In a motor's holding brake this is the moving plate: six springs press it rearward on a friction disc, and an electromagnet in front pulls it back by 0.15 mm, within 0.03. Measured from the axis, the magnet's poles lie between radii 11 and 17.5 mm (470 mm² of face) and between 24 and 30 mm; the 4.5 mm springs push 20 N each on radius 14.25 at 30 degrees and every 60 from there; the disc rubs from 20 to 23.5 mm; three fixed 5 mm posts on radius 27 at 60, 180 and 300 degrees guide the plate and take 0.65 N m. A toothed hub of 22.4 mm turns inside it, and at 0 degrees wires need a gap 22 mm wide, beyond 21 mm from the axis and outside radius 24. The yearly need is 6,000.

The plate carries the magnet's flux from pole to pole, so it is low-carbon steel, DC01. It is blanked from 3 mm strip and ground on both faces to 2.8 mm, because its thickness enters the 0.15 mm gap. At radius 17.5 its section is 2 x pi x 17.5 x 2.8 = 308 mm², so the steel there runs at 1.5 times the inner pole's flux density.

The outside is 60 mm, to cover the outer pole. The 23.6 mm bore has little choice: the hub reaches to radius 11.2 and the springs begin at 12.0, so an edge at 11.8 clears one and still backs the other.

Three open notches, 5.2 mm wide, slide on the posts. They end at radius 24.4, outside the rubbing track. The side at 0 degrees is cut away for the wires but keeps the full circle of radius 24, so the disc is backed all round. The finish is phosphate.

The part in CadQuery (millimetres):

```python
"""Armature."""

import math
import cadquery as cq

FIELD_D = 60
WINDOW = (17.5, 24)
OUTER_POLE_R = 27
BAY_W, BAY_FLOOR = 22, 21  # the gap for the wires: its width, and how far from the axis it begins
PLATE_T = 2.8
ARMATURE_BORE, ARMATURE_NOTCH = 23.6, 5.2
BOLT_ANGLES = (60, 180, 300)


def bay():
    x = math.sqrt(WINDOW[1] ** 2 - (BAY_W / 2) ** 2)
    return (
        cq.Workplane("XY")
        .moveTo(x, -BAY_W / 2)
        .lineTo(FIELD_D / 2 + 1, -BAY_W / 2)
        .lineTo(FIELD_D / 2 + 1, BAY_W / 2)
        .lineTo(x, BAY_W / 2)
        .threePointArc((WINDOW[1], 0), (x, -BAY_W / 2))
        .close()
        .extrude(PLATE_T)
    )


def notched_disc():
    """The disc before its bore and the posts' notches: cut away for the wires, but whole out to radius 24."""
    return cq.Workplane("XY").circle(FIELD_D / 2).extrude(PLATE_T).cut(bay()).edges("|Z").fillet(1.5)


def is_notch_mouth(edge):
    c = edge.Center()
    return math.hypot(c.x, c.y) > FIELD_D / 2 - 0.01 and c.x < BAY_FLOOR


notches = (  # it slides on the posts
    cq.Workplane("XY")
    .polarArray(OUTER_POLE_R + ARMATURE_NOTCH / 2, BOLT_ANGLES[0], 360, len(BOLT_ANGLES))
    .slot2D(2 * ARMATURE_NOTCH, ARMATURE_NOTCH)
    .extrude(PLATE_T)
)
bore = cq.Workplane("XY").circle(ARMATURE_BORE / 2).extrude(PLATE_T)

armature = notched_disc().cut(notches).edges("|Z").filter(is_notch_mouth).fillet(1.5).cut(bore)

result = armature
```
